The underside of a 100 kg indoor robot's welded steel frame needs a floor ahead of its motors. Positions are from the centreline and ahead of the drive axle.

- Two 3 mm rails stand on it, inner faces at ±127, from 400 to 45. A 3 mm cross wall stands on it at 167 to 170. It ties all three together.
- Three M6 levelling screws for a 0.8 kg scanner pass up through it at (±70, 375) and (0, 272), and are clamped to it by nuts.
- The scanner's four M5 cap screws, heads 8.5 across, sit 41 above it on a 70 square centred at 345. They are fitted and turned from below.
- A belly cover is held up against it by M5 screws at (±112, 57).
- Keep clear of the swinging motors, up to 40, and of the charging contacts, from 415. Beside it the front casters' wheels swivel in to 139 from the centreline.
- 50 a year, painted with the frame.

Everything here is flat, so this is one laser-cut blank of 3 mm S235, which welds to the rails and takes the same coat. It measures 272 × 365 mm.

Its edges lie 6 mm outside the rails' outer faces and 10 mm ahead of their feet, which leaves a ledge for fillet welds. The rear edge stops 45 mm from the axle, clear of the motors. The side edges, at 136, clear the caster wheels by 3 mm, so the ledge can't be made wider there.

A 3 mm sheet holds fewer than four turns of an M5 thread, so the two belly screws get 6.4 mm holes for clinch nuts, pressed in before welding. The levelling screws pass through 6.6 mm holes. Four 16 mm holes lie under the scanner's screws and let an 8.5 mm head and its driver through, so the scanner comes off without the floor being cut open further. The corners are rounded by 3 mm and the cut edges broken by 0.3 mm.

The part in build123d (millimetres):

```python
"""Front floor. Ahead of the drive axle is -y; z = 0 is the ground, and the part's upper face lies at 56."""

from functools import cache
from build123d import *

SIDES = (1, -1)
CLEAR = {3: 3.4, 4: 4.5, 5: 5.5, 6: 6.6, 8: 9}  # ISO 273 clearance holes
CLINCH = {3: (4.2, 6.3, 1.5), 4: (5.4, 7.9, 2), 5: (6.4, 8.7, 2)}  # self-clinching nuts: hole, body across, body high
SEAT = {d: sizes[0] for d, sizes in CLINCH.items()}
EDGE_BREAK, SHORT_EDGE = 0.3, 30  # on the cut edges of the large sheets that a hand meets; reliefs and screw holes are drawn square
WEB = 3
FRAME_Z = 56
MOTOR_GAP = 45
FLOOR_X, FLOOR_NOSE = 136, -410
BELLY_SCREW = (112, 57)
LINER_T = 2
SCANNER_Y = -345
SCANNER_HOLES = 70
LEVEL_STUDS = ((70, -375), (-70, -375), (0, -272))
DOWN = (Align.CENTER, Align.CENTER, Align.MAX)
FLIP = Rot(180, 0, 0)


def grid(dx, dy):
    return [Pos(i * dx / 2, j * dy / 2) for i in SIDES for j in SIDES]


def on(place, spots):
    return [place * spot for spot in spots]


def drill(places, d, depth):
    """Holes into the piece that is being built, down the z of each place."""
    with Locations(*places):
        Cylinder(d / 2, depth, align=DOWN, mode=Mode.SUBTRACT)


def between(across, up):
    """Middle and size of the rectangle between two pairs of limits."""
    return Pos(sum(across) / 2, sum(up) / 2), (abs(across[1] - across[0]), abs(up[1] - up[0]))


def break_edges(sheet, thick, size):
    """Breaks the cut edges on both faces of the sheet that is being built. The blank is brushed so before it is welded; size 0 gives it as cut."""
    if not size:
        return
    owners = {}
    for face in sheet.faces():
        for edge in face.edges():
            owners.setdefault(edge, []).append(face)
    broad = [face for face in sheet.faces() if face.area > thick * sum(edge.length for edge in face.edges())]
    square = [edge for edge, (a, *b) in owners.items() if b and edge.length > 4 * thick and (a in broad or b[0] in broad)
              and a.normal_at(edge @ 0.5).get_angle(b[0].normal_at(edge @ 0.5)) > 60]
    # On a short edge, and beside a bend's relief, a chamfer has no room to run out: there the break stops short of the ends
    steps = [edge for edge in owners if edge.length < 2 * size]
    stopped = [edge for edge in square if edge.geom_type == GeomType.LINE and (edge.length < SHORT_EDGE or any(edge.distance_to(step) < 2 * thick for step in steps))]
    chamfer([edge for edge in square if edge.length > SHORT_EDGE and edge not in stopped], size)
    cuts = []
    for edge in stopped:
        corners = [edge @ 0 + (edge % 0) * size + face.normal_at(edge @ 0.5) * s * size for s in SIDES for face in owners[edge]]
        cuts.append(Solid.extrude(Face(Wire.make_polygon(corners)), (edge % 0) * (edge.length - 2 * size)))
    if cuts:
        add(cuts, mode=Mode.SUBTRACT)


FLOOR = Pos(0, 0, FRAME_Z)
BELLY_SCREWS = [Pos(s * BELLY_SCREW[0], k * BELLY_SCREW[1], FRAME_Z - WEB - LINER_T) * FLIP for k in (-1, 1) for s in SIDES]
SCANNER_SCREW_AT = grid(SCANNER_HOLES, SCANNER_HOLES)


@cache
def make_front_floor(edge_break=EDGE_BREAK):
    place, size = between((-FLOOR_X, FLOOR_X), (FLOOR_NOSE, -MOTOR_GAP))
    with BuildPart() as floor:
        with BuildSketch(Plane(FLOOR * place)):
            RectangleRounded(*size, WEB)
        extrude(amount=-WEB)
        drill([FLOOR * Pos(p) for p in LEVEL_STUDS], CLEAR[6], WEB)
        drill(BELLY_SCREWS[:2], SEAT[5], LINER_T + WEB)
        drill(on(FLOOR * Pos(0, SCANNER_Y), SCANNER_SCREW_AT), 16, WEB)  # for the driver
        break_edges(floor, WEB, edge_break)
    return floor.part


result = make_front_floor()
```
